In a servo's gear train, this wheel takes the drive from a small pinion and passes it to a larger, coaxial pinion that it must turn with.

- Driven by: 11 teeth, module 0.4 mm, 20 degrees, shifted out by 0.5 module, hardened; centres 9.6 mm apart. Tooth force 94 N at stall.
- Turns: a hardened pinion with 13 teeth of module 0.5 mm, also shifted out by 0.5. Over its last 1.7 mm the teeth are ground down to 7.1 mm across. Torque 0.69 N m, reversing.
- An output shaft 6.6 mm across stands 11 mm from this axis, and the wheel must pass it.
- Axial space between the neighbours is 1.95 mm.
- About 300 rpm in grease; 5,000 wheels a year.

A ratio of 37:11 fits the 9.6 mm centres at module 0.4. The driving pinion is shifted out, so this wheel is shifted in by the same half module. Its tips are cut 0.04 mm short, to a radius of 7.56 mm, and clear the shaft's 6.6 mm diameter by 0.14 mm.

The face is 1.7 mm wide, as long as the pinion's reduced end. With 94 N on so narrow a face against a hard pinion, the flanks need to be hard too, so the wheel is 16MnCr5: turned, broached, hobbed, case-hardened and ground.

A star-shaped hole with 13 points takes the pinion's teeth. Their flanks carry the torque at only about 21 MPa (209 N on 10 mm²). Pressing two hard parts together could crack the wheel, so the hole has 0.02 mm of play, which retaining compound fills. A countersink on one side leads the pinion in.

CAD program (build123d, mm):

```python
"""Third wheel. Wheel and pinion are both hard, so they slide together and retaining compound fills the play."""

import math
from typing import NamedTuple
from build123d import *

LEAD_IN = 0.3


class Gear(NamedTuple):
    """Involute spur teeth; backlash is this gear's share, and top is taken off the tips, in modules."""
    module: float
    teeth: int
    shift: float
    backlash: float
    top: float = 0

    @property
    def pitch_r(self):
        return self.module * self.teeth / 2

    @property
    def tip_r(self):
        return self.pitch_r + self.module * (1 + self.shift - self.top)

    @property
    def root_r(self):
        return self.pitch_r - self.module * (1.25 - self.shift)

    def half_tooth(self, r):
        """Half the angle that a tooth takes at radius r."""
        a = math.radians(PRESSURE_ANGLE)
        b = math.acos(min(1, self.pitch_r * math.cos(a) / r))
        thick = self.module * (math.pi / 2 + 2 * self.shift * math.tan(a)) - self.backlash
        return math.degrees(thick / 2 / self.pitch_r + math.tan(a) - a - math.tan(b) + b)


PRESSURE_ANGLE, SHIFT = 20, 0.5
SLOW_LASH = 0.015
THIRD_WHEEL = Gear(0.4, 37, -SHIFT, SLOW_LASH, 0.1)
THIRD_PINION = Gear(0.5, 13, SHIFT, SLOW_LASH, 0.1)
THIRD_FACE = 1.7
THIRD_STUB = 7.1
THIRD_PILOT = 6.1
BOND_PLAY = 0.02
TOOTH_BREAK = 0.1
UP = (Align.CENTER, Align.CENTER, Align.MIN)


def polar(r, degrees):
    return r * math.cos(math.radians(degrees)), r * math.sin(math.radians(degrees))


def section(*points):
    """Half a section through the z axis, from (radius, z) points."""
    with BuildSketch(Plane.XZ) as sketch:
        Polygon(*points, align=None)
    return sketch.sketch


def tooth_gaps(gear):
    """All the gaps of a gear, with round roots; a tooth stands on +x."""
    pitch = 360 / gear.teeth
    foot, tip = gear.root_r + gear.module / 4, gear.tip_r + 0.02
    start = max(foot, gear.pitch_r * math.cos(math.radians(PRESSURE_ANGLE)))
    near = [polar(r, gear.half_tooth(r)) for r in (foot, start, (3 * start + 2 * tip) / 5, tip)]
    far = [polar(r, pitch - gear.half_tooth(r)) for r in (foot, start, (3 * start + 2 * tip) / 5, tip)]
    with BuildSketch() as gap:
        with BuildLine():
            ThreePointArc(near[0], polar(gear.root_r, pitch / 2), far[0])
            for flank in (near, far):
                if start > foot:
                    Line(flank[0], flank[1])
                ThreePointArc(*flank[1:])
            Polyline(near[-1], polar(tip + gear.module, pitch / 2), far[-1])
        make_face()
    with BuildSketch() as gaps:
        with PolarLocations(0, gear.teeth):
            add(gap.sketch)
    return gaps.sketch


def star(gear, stub_d, pilot_d, play):
    """Corners of the broached hole that takes a pinion's stub: the tips centre it and the flanks carry the torque. A negative play is a press on the tips."""
    inner, outer = pilot_d / 2, (stub_d + play) / 2
    flank = [(r, gear.half_tooth(r) + math.degrees(max(play, 0) / 2 / r)) for r in (inner, (inner + outer) / 2, outer)]
    tooth = [(r, -a) for r, a in flank] + [(outer, 0)] + flank[::-1]
    return [polar(r, a + k * 360 / gear.teeth) for k in range(gear.teeth) for r, a in tooth]


def star_hole(gear, stub_d, pilot_d, play):
    with BuildSketch() as sketch:
        Polygon(*star(gear, stub_d, pilot_d, play), align=None)
        Circle(pilot_d / 2 + 0.001)
    return sketch.sketch


def countersink(d, z):
    return section((0, z), (d / 2, z), (0, z - d / 2))


THIRD_MOUTH = THIRD_PILOT + 2 * LEAD_IN
gear = THIRD_WHEEL
face = THIRD_FACE
hole = star_hole(THIRD_PINION, THIRD_STUB, THIRD_PILOT, BOND_PLAY)
mouth_d = THIRD_MOUTH

with BuildPart() as part:
    Cylinder(gear.tip_r, face, align=UP)
    chamfer(part.edges().filter_by(GeomType.CIRCLE), TOOTH_BREAK)
    extrude(tooth_gaps(gear), face, mode=Mode.SUBTRACT)
    extrude(hole, face, mode=Mode.SUBTRACT)
    revolve(countersink(mouth_d, face), Axis.Z, mode=Mode.SUBTRACT)

result = part.part
```
